This is the rear closure of a CO2 drying chamber, opened and shut by hand at every run.

Datum: the face that bears on the seal; distances run outward along the axis.
- Seal: bonded, 3.4 mm thick, steel ring 70 to 79.5 mm. A rubber skin with a 64.5 mm bore must be stretched over something to keep the seal on the door.
- Vessel: brass, M84 × 3 internal thread from 2.6 to 19.6 mm.
- A surrounding plate, with an 85 mm opening, ends at 27.1 mm.
- Specimen carrier: its 4.9 mm pointed spigot lies on the axis, with the tip at 16 mm. The door must guide the spigot and push on the tip alone.
- Tool: a loose 6 mm round bar, 120 mm long, passed across the axis clear of the plate; up to 15 N·m.

Thrust is 66 kN at 172 bar proof. Parts inside meet CO2, ethanol and acetone. Make 120 a year.

Thrust of 66 kN on 17 mm of engaged thread gives 66,000/(0.75 × π × 80.8 × 17) = 20 MPa of shear. Stainless 316 resists the solvents and runs in brass without galling.

The disc is 22.5 mm thick. Treated as a plate held at its thread, it sees 1.24 × 17.2 × (42/22.5)² = 74 MPa; even doubled at the central hole, that is below the 205 MPa yield.

A 65.7 mm spigot, 3 mm long, stretches the seal's skin and so carries the seal. The blind hole is 5.3 mm across, with a 7.5 mm countersunk mouth to catch the carrier's point, and its floor lies at 16 mm to push on the tip.

A 25 mm boss reaches out to 43 mm. Its 6.2 mm cross hole sits at 36 mm, which keeps the bar 5.9 mm clear of the plate.

Seal face and thread are turned in one chucking, so that the face closes square to the thread. The cross hole is drilled afterwards.

The part in FreeCAD (millimetres):

```python
"""Door."""

from math import radians, tan

import FreeCAD as App
import Part
from FreeCAD import Vector

M84_D = 84
EDGE = 0.5
LEAD_IN = 30
DOOR_T, DOOR_SPIGOT_D, DOOR_SPIGOT_L, DOOR_CHAMFER = 22.5, 65.7, 3, 2  # the spigot takes a G 2 1/4 bonded seal
DOOR_HOLE_D, DOOR_HOLE_MOUTH, DOOR_HOLE_L = 5.3, 7.5, 19
DOOR_BOSS_D, DOOR_L, BAR_Z, BAR_HOLE = 25, 43, 36, 6.2


def barrel(d, z0, z1, edge=EDGE):
    """The outline of a cylinder with both edges chamfered."""
    return [(d - 2 * edge, z0), (d, z0 + edge), (d, z1 - edge), (d - 2 * edge, z1)]


def cone_length(d, wide_d, angle=LEAD_IN):
    return (wide_d - d) / 2 / tan(radians(angle))


def turned(outline):
    """Revolves an outline of (diameter, z) about z."""
    points = [Vector(0, 0, outline[0][1])]
    points += [Vector(d / 2, 0, z) for d, z in outline]
    points += [Vector(0, 0, outline[-1][1]), points[0]]
    section = Part.Face(Part.makePolygon(points))
    return section.revolve(Vector(0, 0, 0), Vector(0, 0, 1), 360)


DOOR = [*barrel(DOOR_SPIGOT_D, -DOOR_SPIGOT_L, 0)[:2], (DOOR_SPIGOT_D, 0), *barrel(M84_D, 0, DOOR_T, DOOR_CHAMFER),
        (DOOR_BOSS_D, DOOR_T), *barrel(DOOR_BOSS_D, DOOR_T, DOOR_L, 1)[2:]]

door = turned(DOOR)

# takes the specimen carrier's spigot
foot = Vector(0, 0, -DOOR_SPIGOT_L)
bore = Part.makeCylinder(DOOR_HOLE_D / 2, DOOR_HOLE_L, foot)
funnel = Part.makeCone(DOOR_HOLE_MOUTH / 2, DOOR_HOLE_D / 2, cone_length(DOOR_HOLE_D, DOOR_HOLE_MOUTH), foot)
door = door.cut(bore).cut(funnel)

bar_hole = Part.makeCylinder(BAR_HOLE / 2, 2 * DOOR_BOSS_D, Vector(-DOOR_BOSS_D, 0, BAR_Z), Vector(1, 0, 0))
door = door.cut(bar_hole)

result = door
Part.show(result)
```
